- Connect the magnet ring of an electric motor to its shaft. Peak torque is 375 N·m, and speed goes up to 2,400 rpm.
- Datum: the face of the shaft bearing's inner ring, which the part touches.
- The shaft is 40 mm. Its key is 12 mm wide and 45 mm long, centred at 30 mm, and stands 4 mm out of the shaft.
- A spacer sleeve of 47 mm outside diameter presses on the part's other end at 60 mm. The shaft's parts are clamped together through both faces.
- The magnet ring has a 176.1 mm bore, is 200 mm outside, and lies from 48 to 198 mm. It weighs 7.9 kg and is bonded on.
- From 0 to 4 mm the bearing's housing leaves a 70 mm hole.
- 24 a year, with the part pushed onto the shaft by hand.

The magnets sit far out and mostly beyond the hub, so the part is a cup: a hub, a disc and a drum. It is turned from 7075-T6, which keeps the rotating mass low.

The hub is 60 mm long, as the clamped stack requires, and 55 mm outside, so it passes the housing's 70 mm hole. The bore is 40.02 mm, a push fit by hand.

At peak torque the key carries 375 / 0.020 = 18.8 kN. On its 33 mm straight length and 4 mm height that is 142 MPa, which 7075-T6 takes. The broached keyway leaves only 3.2 mm of hub above it. The disc backs its far end.

That disc is 18 mm thick, from 42 to 60 mm. The drum is 176 mm outside with a 6 mm wall, and the ring slides on with 0.1 mm for adhesive. A 186 mm shoulder in front sets the ring at 48 mm.

The model, in CadQuery:

```python
"""Front rotor carrier."""

import cadquery as cq

MOTOR_X, SHIELD_T = 5520, 20
STACK_AT = 32
STACK = 150
ROTOR_BORE = 176
INNER_SHAFT = 40
CARRIER_X = (5524, 5584)
SLIDING = 0.02  # play of a seat that is pushed on by hand
KEY = (12, 8, 45)  # DIN 6885 A


def carrier():
    """Drum for a rotor's magnet ring, from its keyed bore."""
    start, end = CARRIER_X
    stack = MOTOR_X + SHIELD_T + STACK_AT - start
    hub = end - start
    top = stack + STACK
    c = 0.5  # chamfer

    hub_r = (INNER_SHAFT + 15) / 2
    flange_r = (ROTOR_BORE + 10) / 2
    drum_r = ROTOR_BORE / 2
    bore_r = (INNER_SHAFT + SLIDING) / 2
    inside_r = (ROTOR_BORE - 12) / 2

    outside = [
        (hub_r - c, 0),
        (hub_r, c),
        (hub_r, stack - 6),
        (flange_r - c, stack - 6),
        (flange_r, stack - 6 + c),
        (flange_r, stack - c),
        (flange_r - c, stack),
        (drum_r, stack),
        (drum_r, top - c),
        (drum_r - c, top),
    ]
    bore = [
        (bore_r + c, 0),
        (bore_r, c),
        (bore_r, hub - c),
        (bore_r + c, hub),
        (inside_r, hub),
        (inside_r, top - c),
        (inside_r + c, top),
    ]
    return (
        cq.Workplane("XZ")
        .polyline(outside + bore[::-1])
        .close()
        .revolve(360, (0, 0), (0, 1))
    )


d = INNER_SHAFT

keyway = cq.Workplane("XY").box(
    d / 2 + KEY[1] / 2 + 0.3, KEY[0] + 0.04, 1000, centered=(False, True, True)
)

result = carrier().cut(keyway)
```
